Inside a tracked carrier's hull, an M8 set screw, 60 mm long, presses a shoe down on a drive chain to take up its wear. The part wanted here holds that screw upright. It mounts on the inner face of the 8 mm aluminium side plate, which may be tapped anywhere within 20 mm to either side of the screw. The screw's axis is parallel to the plate, 25.35 mm from its face, in line with the chain. A worn chain under peak load pushes the screw up with about 1.2 kN. A locknut, 13 mm across flats, sits on top and is reached from above. The shoe stays clear below if the part is no more than 20 mm high. Two are fitted in each of 60 carriers a year.

The upward push acts 25 mm out from the plate, so the part is a small bracket loaded by 1,200 N x 25 mm = 30 N m. A solid block does this with two screws: 36 mm long, 16 mm high and 33 mm deep, sawn from 6061 bar. Two M6 screws through it, 22 mm apart, clamp it with some 9 kN each. Its foot then stays closed up to 18,000 N x 16 / 6 mm = 48 N m.

The M8 thread runs through the full 16 mm, twice its diameter, which suits aluminium. The depth of 33 mm comes from the locknut: its corners reach 7.5 mm past the screw's axis, so the top still supports all of it. About 3.7 mm of metal remains between the M8 thread and each 6.6 mm hole.

The part in FreeCAD (millimetres):

```python
"""Jack block. On the side plate at z = 0. Its screw sets the chain shoe, and is reached from above with the lid off"""

import FreeCAD as App
import Part
from FreeCAD import Vector

CLEAR = {3: 3.4, 4: 4.5, 5: 5.5, 6: 6.6, 8: 9, 10: 11}  # ISO 273 clearance holes
PLATE_Y = 152
FRONT_BEARING_YS = (157, 187)
AXLE_SPROCKET_HUB, SPROCKET_T, SUPPORT_RING = (62, 30), 5.3, (55, 45.1, 3)  # DIN 988 S
SPROCKET_Y = FRONT_BEARING_YS[0] - SUPPORT_RING[2] - AXLE_SPROCKET_HUB[1]
CHAIN_Y = SPROCKET_Y + SPROCKET_T / 2
JACK_BLOCK = (36, 16, 33)
JACK_BLOCK_SCREWS = [(-11, 0), (11, 0)]

length, width, height = JACK_BLOCK
block = Part.makeBox(length, width, height, Vector(-length / 2, -width / 2, 0))
holes = [
    Part.makeCylinder(CLEAR[6] / 2, height + 2, Vector(x, y, -1))
    for x, y in JACK_BLOCK_SCREWS
]
holes.append(
    Part.makeCylinder(4, width + 2, Vector(0, -width / 2 - 1, PLATE_Y - CHAIN_Y), Vector(0, 1, 0))  # M8
)
block = block.cut(holes)

result = block
Part.show(result)
```
